A moving tray table tows the end of a small cable chain that holds its earth lead. Take the first of two M3 threads in the table's top as datum; the second is 14 mm to its right, and the table ends 22 to its right. The chain's foot, 28 mm wide and 19 long, has two 3.4 mm holes, 54 and 74 to the right and 6 behind, so it hangs outside the table. Its underside is 2 mm above the table's top. Tray holders leave a free strip from 22 in front to 21 behind the datum. Chain and lead weigh under 1 N, and the table moves at 50 mm/s. Twenty a year will do.

This is a flat bracket that bridges the gap from table to chain, so it needs no fold. I laser-cut it from 2 mm steel, 87 x 22 mm with rounded corners, and zinc-plate it.

The chain's holes lie on average 42 mm outside the table's edge. With the whole 1 N there, the plate sags 42³ / (3 x 200,000 x 14.7) = 0.01 mm.

It runs from 8 mm in front of the datum to 14 behind, which supports the full length of the chain's foot and stays within the free strip. All four holes are plain, 3.4 mm. Two screws go down into the table. The chain's screws get nuts underneath, because 2 mm would give M3 only four turns of thread.

The model, in build123d:

```python
"""Tow plate."""

from build123d import *

def grid(us, vs):
    return [(u, v) for u in us for v in vs]


def row(pitch, count, middle=0):
    return [middle + pitch * (k - (count - 1) / 2) for k in range(count)]


CLEAR = {3: 3.4, 4: 4.5, 5: 5.5, 6: 6.6, 8: 9}  # ISO 273 medium
CENTRE = [(0, 0)]
TOP = 40
LINK_P = 20
LINK_H = 20
CHAIN_LIFT = LINK_H / 2 + 0.5  # pin over the face that an end is screwed to
CHAIN_END_HOLES = grid([24], row(20, 2))
TRAY_CHAIN = (6, 6, 1)
TRAY_CHAIN_AT = (434, -15)
TRAY_X = 296
BED_H = 22
TRAY_Y = -110
TRAY_FRONT_Y, TRAY_MOTOR_Y = -170, 121  # middles of the two end plates
SADDLE_TOP = 45
TABLE_T = 6
TABLE_TOP = SADDLE_TOP + TABLE_T
TOW_T, TOW_HOLES, TOW_AT = 2, grid((0, 14), [0]), (74, 33)
SIDES = {"+X": (1, 0, 0), "-X": (-1, 0, 0), "+Y": (0, 1, 0), "-Y": (0, -1, 0), "+Z": (0, 0, 1), "-Z": (0, 0, -1)}
HIGH = (Align.CENTER, Align.CENTER, Align.MAX)
CUT = Mode.SUBTRACT


def spots(side, level, points=CENTRE, frame=Pos()):
    """Places on the face that looks toward side, each with its z pointing out of that face. points: the other two coordinates."""
    k = "XYZ".index(side[1])
    return [frame * Plane((*p[:k], level, *p[k:]), x_dir=(0, 1, 0) if k == 0 else (1, 0, 0), z_dir=SIDES[side]).location for p in points]


def drill(places, d, depth):
    with Locations(*places):
        Cylinder(d / 2, depth, align=HIGH, mode=CUT)


def outline(corners, plane=Plane.XY):
    """A sketch through corners (u, v) or (u, v, radius)."""
    with BuildSketch(plane) as sketch:
        with BuildLine():
            Polyline(*[c[:2] for c in corners], close=True)
        make_face()
        for u, v, radius in [c for c in corners if len(c) == 3 and c[2]]:
            fillet(sketch.vertices().sort_by_distance((u, v, 0))[0], radius)
    return sketch.sketch


def oblong(us, vs, radius=0, plane=Plane.XY):
    return outline([(us[0], vs[0], radius), (us[1], vs[0], radius), (us[1], vs[1], radius), (us[0], vs[1], radius)], plane)


def chain_turns(chain, rolled=0):
    """The angle at each link's first pin, once the bend has rolled on by so many links."""
    lower, bent, _ = chain
    return [180 / bent * max(0, min(k + 1, lower + rolled + bent) - max(k, lower + rolled)) for k in range(sum(chain))]


def chain_places(chain):
    """The place of each link, and last of the moving end."""
    places, here = [], Pos()
    for turn in chain_turns(chain):
        places.append(here * Rot(0, -turn, 0))
        here = places[-1] * Pos(LINK_P, 0, 0)
    return [*places, here]


BED = Pos(TRAY_X, 0, TOP + BED_H)
SADDLE, TRAY_FRONT, TRAY_REAR = (BED * Pos(0, y, 0) for y in (TRAY_Y, TRAY_FRONT_Y, TRAY_MOTOR_Y))
TOW = SADDLE * Pos(*TOW_AT, TABLE_TOP)
TRAY_LINKS = [Pos(*TRAY_CHAIN_AT, TOP + CHAIN_LIFT) * Rot(0, 0, -90) * p for p in chain_places(TRAY_CHAIN)]


def plan(points, source, target=Pos()):
    """A hole pattern of the unit at source, as the piece at target sees it from above."""
    return [tuple((target.inverse() * source * Pos(*p, 0)).position)[:2] for p in points]


with BuildPart() as part:
    extrude(oblong((-7, 80), (-8, 14), 3), TOW_T)
    drill(spots("-Z", 0, TOW_HOLES + plan(CHAIN_END_HOLES, TRAY_LINKS[-1], TOW)), CLEAR[3], TOW_T)

result = part.part
```
